Inside the tow beam of a driverless tractor, a spring pushes a 25 mm hollow pin up and a crank pulls it down 50 mm; the yoke on the pin's foot takes the crank's push. From the pin's axis (x forward, y left, mm), the beam's wall and cover leave x = −40 to 40 free. A 16 mm roller on a 25 mm crank throw runs on the yoke's top, from y = −35 to −24; the crank's face is at y = −36. On the other side, inductive switches with 4 mm range end at y = 34.5, centred on x = −27. The pin has a 3.5 mm wall with a 4.1 mm cross hole to the rear, 6 mm above its foot. The push is 78 N, or 480 N if the pin jams at mid-stroke at the motor's peak of 12 N m; toward either end of the stroke the crank's lever shrinks and a jam's push grows. 120 a year.

The yoke is a track for the roller, a target for the switches and a guard against turning. A plain block does all three: S235 flat bar 12 mm thick, sawn to 78 × 65 mm. Steel also suits the inductive switches.

The roller's contact wanders 25 mm each way, so 39 mm leaves 14 mm to spare. The same length stands 1 mm off the beam's wall and cover, which keep the pin from turning.

At y = ±32.5 the edges leave 3.5 mm to the crank and 2 mm to the switches. The roller bears on about 8 mm of its width.

The pin sits in a reamed 25 mm hole. An M6 thread from the rear takes a dog-point screw, whose 4 mm tip enters the pin's wall. In a jam at mid-stroke, 480 N shears that tip with only 480 / 12.6 = 38 MPa. At 10° from dead centre the lever is 25 × sin 10° = 4.3 mm, so 12 N m pushes with about 2,800 N and shears the tip with 220 MPa, which a hardened screw takes. Closer in, only the parts' own give limits the push, so a jam there remains a risk to the tip and the pin's wall. Each lowering starts at dead centre, so a pin stuck at the top meets that push. Before the series, clamp a first pin fast at the top, run the crank down against it and look at the tip and the wall; if the wall is dented, the pin must be quenched and tempered, and the trial repeated.

The model, in CadQuery:

```python
"""Pin yoke."""

import cadquery as cq

TOW_D = 25
YOKE_L = 78
YOKE_Y = 32.5
YOKE_T = 12


def make_pin_yoke():
    yoke = (
        cq.Workplane("XY")
        .box(YOKE_L, 2 * YOKE_Y, YOKE_T)
        .faces(">Z")
        .workplane()
        .hole(TOW_D)
    )
    return yoke.cut(cq.Workplane("YZ").circle(6 / 2).extrude(-YOKE_L))


result = make_pin_yoke()
```
